A filling chute for milk mix reaches forward over a box of topping dispensers and needs a support near its front end. The support belongs to the chute, and both are lifted off for washing.

Datum: x = 0 on the chute's middle line, y from the cabinet's front face, z from the floor.

- The chute's underside is 120 mm wide with rounded edges. At y 82 it lies at z 1459, and it rises towards the front at 8°.
- The chute's front rim is at y 33. Its rear end is welded to the hopper's lid, which only rests on the hopper, around y 403. Chute and lid weigh 10 N without the chute's cover, centred at y 280.
- The dispensers' cowl is open at the top. Its side walls are 1 mm sheet, with outer faces at x ±119 and top edges at z 1420. Nothing may be fixed to it.
- The dispensers' lids reach z 1401 inside the cowl.
- Load: 100 N downwards, with a jug rested on the chute. The chute must not slip sideways.
- Wet food area. 200 a year.

The load goes straight down from chute to cowl, so a flat plate on edge does the job: 2 mm stainless 304, laser-cut, with no bends. Its top edge is welded under the chute and lifts off with it.

The top edge is 116 mm long, 2 mm inside the chute's width on each side, where the underside is still flat. From there the plate widens to 261 mm.

Its lower edge has two slots, 10 mm wide, which rest on the cowl's side walls at z 1420. Outside each wall a 10 mm wide tab reaches 12 mm down. The tabs keep the chute from slipping sideways, and 1.5 mm of play on each side lets it drop on without aiming.

Between the walls the plate reaches down as far as the tabs, to 7 mm above the level of the dispensers' lids. There it stands 2 mm behind the cowl's front wall, which lies at y 55 to 56, and can't slide off over it. The lid can slide 13 mm forward on the hopper, and a plate with a straight lower edge would drop off the cowl after 5 mm.

At mid-span the plate is 54 mm high. With 100 N spread over the chute's width the bending moment is about 4.5 N m, and the stress 4500 / (2 × 54² / 6) = 5 MPa.

The plate stands at y 58 to 60, with its top edge at z 1462, because a jug on the chute's front rim tries to tip the chute. With the plate at y 80 to 82 the rim would be 47 mm in front of it, so 100 N there would tip with 4.7 N m, and the chute's weight would hold it with only 10 × 0.2 = 2 N m: the lid would lift off the hopper at about 43 N.

The plate's place alone isn't enough. With the rim at y 33, 25 mm in front of the plate, 2.5 N m stands against 10 × 0.222 = 2.2 N m, and the lid lifts at about 89 N. So the chute's designer is asked to make the chute and its cover 10 mm shorter at the front end. The rim is then 15 mm in front of the plate, and 1.5 N m stands against 2.2 N m. The support meets the 100 N only with that shorter chute.

CAD program (build123d, mm):

```python
"""Filler saddle."""

import math
from functools import cache
from build123d import *

PLATE = 3
DOOR_X = -120
REACH, HATCH_Y, STATION_HALF_ANGLE = 220, 25, 37
AXIS = (DOOR_X + REACH * math.cos(math.radians(STATION_HALF_ANGLE)), HATCH_Y + REACH * math.sin(math.radians(STATION_HALF_ANGLE)))
PISTON_Y = -33
BARREL_Z = 1070
SHELL_Z = (-95, 326)
FREEZER_Y = 2 * AXIS[1] - HATCH_Y - PISTON_Y
FILLER = (120, 410, 45)
FILLER_SLOPE = 8
FILLER_NECK_Y = 80
FILLER_RISE = 12
SADDLE_Y = 58  # 2 behind the cowl's front wall
TRAY_HALF = 118
COWL_Z = (1055, 1420)
COWL_T = 1
RIGHT = (1, 0, 0)
FRONT = (0, -1, 0)


def facing(y):
    """Sketch plane (x, z) at y; it extrudes toward the customer."""
    return Plane((0, y, 0), x_dir=RIGHT, z_dir=FRONT)


def blended(points, radii, closed):
    """Edges along the points, each corner rounded by its radius or by what its sides leave room for."""
    n, ends = len(points), []
    turn = [0 if not closed and k in (0, n - 1) else math.radians((points[k] - points[k - 1]).get_angle(points[(k + 1) % n] - points[k])) for k in range(n)]
    want = [r * math.tan(t / 2) for r, t in zip(radii, turn)]
    for k, p in enumerate(points):
        back, on = points[k - 1] - p, points[(k + 1) % n] - p
        if want[k] < 1e-6:
            ends.append((p, None, p))
            continue
        run = min(want[k], *(side.length * max(want[k] / (want[k] + other), 0) for side, other in ((back, want[k - 1]), (on, want[(k + 1) % n]))))
        crown = (back.normalized() + on.normalized()).normalized() * (run * math.tan(turn[k] / 4))
        ends.append((p + back.normalized() * run, p + crown, p + on.normalized() * run))
    edges = []
    for k, (start, crown, end) in enumerate(ends):
        if crown is not None:
            edges.append(Edge.make_three_point_arc(start, crown, end))
        if (closed or k < n - 1) and (ends[(k + 1) % n][0] - end).length > 1e-6:
            edges.append(Edge.make_line(end, ends[(k + 1) % n][0]))
    return edges


def outline(points, r=0):
    """A flat shape through (u, v) or (u, v, corner radius)."""
    if sum(a[0] * b[1] - a[1] * b[0] for a, b in zip(points, [*points[1:], points[0]])) < 0:
        points = points[::-1]
    return Face(Wire(blended([Vector(p[0], p[1]) for p in points], [p[2] if len(p) > 2 else r for p in points], True)))


def pad(plane, shapes, height):
    """Extrudes the shapes from the plane, along its normal."""
    extrude([plane * s for s in (shapes if isinstance(shapes, list) else [shapes])], amount=height, dir=plane.z_dir)


DECK_TOP = SHELL_Z[1] + 2
BRIDGE_TOP = DECK_TOP + PLATE


@cache
def make_filler_saddle():
    """Carries the chute's front end, and stands astride the cowl. Its middle reaches down behind the cowl's front wall, so that it can't slide off."""
    with BuildPart() as saddle:
        seat = BARREL_Z + BRIDGE_TOP + 1 + FILLER_RISE + (FREEZER_Y + FILLER_NECK_Y - SADDLE_Y - 2) * math.tan(math.radians(FILLER_SLOPE))
        x, z = TRAY_HALF + COWL_T + 1.5, COWL_Z[1]
        half = [(FILLER[0] / 2 - 2, seat), (x + 10, z + 12, 4), (x + 10, z - 12, 3), (x, z - 12, 3), (x, z), (x - 10, z, 3), (x - 10, z - 12, 3)]
        pad(facing(SADDLE_Y + 2), outline(half + [(-p[0], *p[1:]) for p in half[::-1]]), 2)
    return saddle.part


result = make_filler_saddle()
```
